On top of a robot's elbow stand the air valves, their terminal box and a holder for the cable conduit. One bracket should carry them all.

Origin on the elbow's pad: x right, y forward, z up. The pad is 44 wide, from y −22 to 106, with M6 threads at x ±13, y 18 and 94.

- Conduit holder: screwed from below at (−7, 55) and (7, 49), where the pad has pockets 10 wide and 3 deep for the heads; the centre of its 68 mm ball stands 65 above the underside of its foot, and the conduit leaves sideways.
- Terminal box: 112 × 152 × 84, underside at z = 126, centre x −31, y 28; M4 at x −55 and −7, y −22 and 38; M3 at x −23, y −38 and 28.
- Three valves: stacked backward from y = −62; M4 at x −33, z 72 and x −41, z 48.
- Angle for a conduit spacer: from below, M4 at (−64, −16) and (−47, 20).

The box weighs under 1 kg; allow 5 g. Oil mist. Sixty a year.

The box must stand over the conduit's ball, and the valves must hang behind it. A strip folded to a C does both: a foot on the pad, an upright at the back, and a shelf on top. Two bends make it from S235 sheet, laser-cut, tumbled and painted, with no welding.

The sheet is 5 mm thick and 100 mm wide. At 5 g the box pulls with 50 N about 160 mm above the foot, which is 8 N m. On a section of 100 × 5 mm that is about 20 MPa. The same thickness gives the M4 threads seven turns, so valves, box and spacer angle need no nuts.

Between foot and shelf 116 mm stays free. The ball's top is 99 mm above the foot, so it clears the shelf by 17 mm, and the open sides let the conduit out. The shelf ends at y = 60. The box runs on 44 mm past it, but its four screws all lie within.

The part in build123d (millimetres):

```python
"""Valve bracket. The origin is on the axis of the elbow's joint, J3: the pad, from which the brief measures, lies at z = 278."""

import math
from collections import namedtuple
from build123d import *

ELBOW_UP = 200  # J3 to the J4 line
PITCH = {3: 0.5, 4: 0.7, 5: 0.8, 6: 1, 8: 1.25, 10: 1.5, 12: 1.75, 16: 2}
CLEAR = {3: 3.4, 4: 4.5, 5: 5.5, 6: 6.6, 8: 9, 10: 11, 12: 13.5}  # ISO 273, medium
LEAD = 0.5  # lead-in of bores and spigots
Cycloid = namedtuple("Cycloid", "size case circle screw out_screw")
SMALL = Cycloid(0.8, 176, 158, 8, 10)
JOINT_WALL = 22
Stop = namedtuple("Stop", "radius groove block arc past material")
J3_STOP = Stop(94.5, 13, 10, 26, 8.5, "aluminium 5052-H32")
STOP_DEEP = 21
Dog = namedtuple("Dog", "long wide thick finger across high screw span")
J3_DOG = Dog(84, 26, 10, 24, 10, STOP_DEEP, 6, 58)
DISC_FACE = 62
DISC_RECESS = 178
DISC_FLOOR = 47
BARREL = 151
BARREL_FRONT = 142
ELBOW_TOP = ELBOW_UP + 78
J3_CASE = DISC_FLOOR - JOINT_WALL
CARTRIDGE = 114
RING_CIRCLE = 129
J4_GREASE = (50, 104)
WAYS = {"+X": ((1, 0, 0), (0, 1, 0)), "-X": ((-1, 0, 0), (0, -1, 0)), "+Y": ((0, 1, 0), (-1, 0, 0)),
        "-Y": ((0, -1, 0), (1, 0, 0)), "+Z": ((0, 0, 1), (1, 0, 0)), "-Z": ((0, 0, -1), (1, 0, 0))}
CENTRE = [(0, 0)]
Holes = namedtuple("Holes", "name face spots d depth kind sink", defaults=("through", None))
Slot = namedtuple("Slot", "name face long wide depth")  # oblong, along the face's x


def facing(way, x=0, y=0, z=0):
    """The plane through x, y, z that looks that way."""
    return Plane((x, y, z), x_dir=WAYS[way][1], z_dir=WAYS[way][0])


def polar(radius, angle):
    return radius * math.cos(math.radians(angle)), radius * math.sin(math.radians(angle))


def on_circle(d, count, start=0):
    return [polar(d / 2, start + 360 * k / count) for k in range(count)]


def corners(wide, high, x=0, y=0):
    return [(x + i * wide / 2, y + j * high / 2) for i, j in ((1, 1), (-1, 1), (-1, -1), (1, -1))]


def about(face, radius, angle, turn=0):
    """The plane on this face at that radius and angle. Its x points outward, or is turned on from there."""
    return Plane(face.location * Rot(0, 0, angle) * Pos(radius, 0) * Rot(0, 0, turn))


def drill(*patterns):
    """Cuts these holes into the part that is being built."""
    tools = []
    for h in patterns:
        r = h.d / 2
        mouth = [(r + LEAD, 0), (r, -LEAD)] if h.kind == "seat" else [(r, 0)]
        if h.sink:
            mouth = [(h.sink[0] / 2, 0), (h.sink[0] / 2, -h.sink[1]), (r, -h.sink[1])]
        floor = [(r, -h.depth), (0, -h.depth - (0.6 * r if h.kind == "drilled" else 0))]
        if h.kind == "tapped":
            core, deep = r - PITCH[h.d] / 2, h.depth + 2 * PITCH[h.d]
            floor = [(r, -h.depth), (core, -h.depth), (core, -deep), (0, -deep)]
        hole = spun([(0, 0), *mouth, *floor])
        tools += [h.face.location * Pos(x, y) * hole for x, y in h.spots]
    add(tools, mode=Mode.SUBTRACT)


def dog_seat(axis, face, dog):
    """The pocket that takes a dog's blow, and the threads in its floor."""
    return (Slot(f"pocket of the {axis} dog", face, dog.long + 0.1, dog.wide + 0.1, dog.thick),
            Holes(f"{axis} dog screws", face.offset(-dog.thick), on_circle(dog.span, 2), dog.screw, 1.5 * dog.screw + 2, "tapped"))


def outline(points):
    """A face through (u, v) or (u, v, corner radius)."""
    face = Face(Wire.make_polygon([p[:2] for p in points]))
    for u, v, radius in (p for p in points if len(p) > 2):
        face = face.fillet_2d(radius, [min(face.vertices(), key=lambda c: math.hypot(c.X - u, c.Y - v))])
    return face


def spun(profile, plane=Plane.XY):
    """A body of revolution about the plane's normal, through (radius, height) or (radius, height, corner radius)."""
    with BuildPart() as body:
        revolve(plane.location * (Plane.XZ * outline(profile)), Axis(plane.origin, plane.z_dir))
    return body.part


J4_LINE = facing("+Y", z=ELBOW_UP)
J3_DOG_POCKET, J3_DOG_THREADS = dog_seat("J3", about(facing("-X"), J3_STOP.radius + (J3_DOG.wide - J3_DOG.across) / 2, 90, 90), J3_DOG)
HOLDER_AT, HOLDER_SPOTS = Plane((0, 52, ELBOW_TOP), x_dir=polar(1, 65), z_dir=(0, 0, 1)), [(0, -8), (0, 8)]
ELBOW_HOLES = {
    "recess": Holes("recess round the motor", facing("+X", DISC_FACE), CENTRE, DISC_RECESS, DISC_FACE - DISC_FLOOR, "pocket"),
    "J3 case": Holes("J3 case seat", facing("-X"), CENTRE, SMALL.case, J3_CASE, "seat"),
    "J3 stop": J3_DOG_THREADS,
    "grease": Holes("ways to the J4 grease plugs", facing("-X", -BARREL / 2, z=ELBOW_UP), [(-y, 0) for y in J4_GREASE], 18, 18),
    "heads": Holes("room for the holder's screws", HOLDER_AT, HOLDER_SPOTS, 10, 3, "pocket"),
    "J4 seat": Holes("J4 cartridge seat", J4_LINE.offset(BARREL_FRONT), CENTRE, CARTRIDGE, 30, "seat"),
    "J4 ring": Holes("J4 cartridge screws", J4_LINE.offset(BARREL_FRONT), on_circle(RING_CIRCLE, 8, 22.5), 6, 14, "tapped"),
    "bracket": Holes("valve bracket screws", facing("+Z", z=ELBOW_TOP), corners(26, 76, y=56), 6, 13, "tapped")}
Sheet = namedtuple("Sheet", "plane path thick wide")
BRACKET = 5
VALVE_BOX_AT = (-31, 28, 404)
BRACKET_LEFT, BRACKET_RIGHT, BRACKET_BACK = -75, 25, -62
VALVE_AT = (-37, 338)
VALVE_BRACKET = Sheet(Plane.YZ.offset(BRACKET_LEFT), [(106, ELBOW_TOP + BRACKET / 2), (BRACKET_BACK + BRACKET / 2, ELBOW_TOP + BRACKET / 2),
                                                      (BRACKET_BACK + BRACKET / 2, VALVE_BOX_AT[2] - BRACKET / 2), (60, VALVE_BOX_AT[2] - BRACKET / 2)],
                      BRACKET, BRACKET_RIGHT - BRACKET_LEFT)
HOLDER_SEAT = HOLDER_AT.offset(BRACKET)
VALVE_SPOTS, VALVE_BOX_SPOTS = [(4, 12), (-4, -12)], corners(48, 60, y=-20)
STRIP_AT, STRIP_SPOTS = (8, -33), [(0, -33), (0, 33)]
SPACER_AT, SPACER_BOSS = Plane((-160, -98, 270), x_dir=(25, -12, 0), z_dir=(-12, -25, 32)), facing("+X", 33, z=-8)
ANGLE_AT = Plane(SPACER_AT.from_local_coords(SPACER_BOSS.origin), SPACER_AT.x_dir, (0, 0, 1))
ANGLE_TOP = ELBOW_TOP - ANGLE_AT.origin.Z
ANGLE_SPOTS = [(18, 110), (18, 150)]
BRACKET_HOLES = [Holes("foot screws", ELBOW_HOLES["bracket"].face.offset(BRACKET), ELBOW_HOLES["bracket"].spots, CLEAR[6], BRACKET),
                 Holes("holder screws", HOLDER_SEAT, HOLDER_SPOTS, 5, BRACKET),
                 Holes("valve screws", facing("-Y", VALVE_AT[0], BRACKET_BACK, VALVE_AT[1]), VALVE_SPOTS, 4, BRACKET, "tapped through"),
                 Holes("box screws", facing("+Z", *VALVE_BOX_AT), VALVE_BOX_SPOTS, 4, BRACKET, "tapped through"),
                 Holes("strip screws", facing("+Z", *Vector(VALVE_BOX_AT) + STRIP_AT), STRIP_SPOTS, 3, BRACKET, "tapped through"),
                 Holes("angle screws", ANGLE_AT.offset(ANGLE_TOP + BRACKET), ANGLE_SPOTS, 4, BRACKET, "tapped through")]
sheet = VALVE_BRACKET
holes = BRACKET_HOLES
windows = ()

points, t = [Vector(p) for p in sheet.path], sheet.thick
ways = [(b - a).normalized() for a, b in zip(points, points[1:])]
sides = []
for side in (1, -1):
    edge = []
    for p, come, go in zip(points, [ways[0], *ways], [*ways, ways[-1]]):
        turn = come.cross(go).Z
        q = p + Vector(0, 0, 1).cross(come + go if turn else go) * side * t / 2
        edge.append((q.X, q.Y, t if turn * side > 0 else 2 * t) if turn else (q.X, q.Y))
    sides += edge[::side]
with BuildPart() as part:
    extrude(sheet.plane * outline(sides), sheet.wide, dir=sheet.plane.z_dir)
    for w in windows:
        with BuildSketch(w.face):
            RectangleRounded(w.wide, w.high, w.radius)
        extrude(amount=-t, mode=Mode.SUBTRACT)
    drill(*holes)

result = part.part
```
